Inside a mobile robot's chassis, two upright steel beams stand on a floor plate with their inner faces 196 mm apart, and this part ties them together and closes the front of the bay between them. Measured from the floor plate's top and the middle plane, a cover plate lies at 227 mm; an electronics drawer 4 mm thick, with its top at 170 mm, pushes two tongues 30 mm wide into the part at 30 mm to each side; and on the front a circuit board hangs from four points, 96 mm apart across and 92 mm in height, centred at 157 mm. Someone leaning on the robot's screen, 1425 mm above the floor plate's top, pushes the beams' tops sideways with 150 N and tips them as well; we need 200 a year, for dry indoor use.

The part has to stop two beams from racking, so a flat plate that fills the gap is the simplest answer: 196 x 227 mm, laser-cut from 5 mm S235 and welded in.

- **Window.** An opening of 130 x 66 mm with 15 mm corners takes out about 0.33 kg. It leaves two legs 33 mm wide. Under 150 N each leg bends with 75 N x 33 mm on a modulus of 5 x 33² / 6 = 907 mm³, which is under 3 MPa. The push also tips the beams, from 1372 mm above the legs' middle: 150 N x 1372 mm over the 163 mm between the legs' centres puts 1263 N into each, or 7.7 MPa on 5 x 33 mm, even if they carried it alone. Together that is under 11 MPa, where S235 yields at 235.
- **Tongue slots.** Each is 31 x 6 mm: half a millimetre free at each side and 1 mm above and below. The drawer then finds its way in blind from the rear, and its front end needs no screws that nobody could reach.
- **Board holes.** Four M3 threads go straight into the plate. At 5 mm they have ten turns, so no nuts are needed behind.

It is coated with the whole frame after welding.

The part in FreeCAD (millimetres):

```python
"""Cross wall, drawn lying flat: x runs across from the middle plane, y is the height above the ground, and z points forward.

The floor plate's top is at y = 55."""

import FreeCAD as App
import Part
from FreeCAD import Vector

SHELL_TOP = 285
TOP_T = 3
FLOOR_Z = 50
FLOOR_T = 5
FLOOR_TOP = FLOOR_Z + FLOOR_T
WEB_Y = 98
WEB_T = 5
WEB_TOP = SHELL_TOP - TOP_T
WEB_LOW = 141
TRAY_Z = 225
TRAY_T = 4
TRAY_PLAY = 1
TONGUE_Y = 30
TONGUE_W = 30
MONITOR_PITCH = (96, 92)
MONITOR_Z = 212
SIDES = (1, -1)  # left, right


def grid(pitch, x=0, y=0):
    """The four corners of a hole pattern."""
    return [(x + i * pitch[0] / 2, y + j * pitch[1] / 2) for i in (-1, 1) for j in (-1, 1)]


def span(x0, x1, y0, y1, r=0):
    """A rectangle by its edges, as thick as the wall."""
    s = Part.makeBox(x1 - x0, y1 - y0, WEB_T, Vector(x0, y0, 0))
    if r:
        s = s.makeFillet(r, [e for e in s.Edges if e.BoundBox.ZLength > WEB_T / 2])
    return s


wall = span(-WEB_Y, WEB_Y, FLOOR_TOP, WEB_TOP)
cuts = [span(-65, 65, FLOOR_TOP + 20, WEB_LOW, 15)]
slot_w = TONGUE_W + TRAY_PLAY
slot_h = TRAY_T + 2 * TRAY_PLAY
for s in SIDES:
    x, y = s * TONGUE_Y, TRAY_Z - TRAY_T / 2
    cuts.append(span(x - slot_w / 2, x + slot_w / 2, y - slot_h / 2, y + slot_h / 2))
for x, y in grid(MONITOR_PITCH, 0, MONITOR_Z):
    cuts.append(Part.makeCylinder(3 / 2, WEB_T, Vector(x, y, 0)))

result = wall.cut(cuts)
Part.show(result)
```
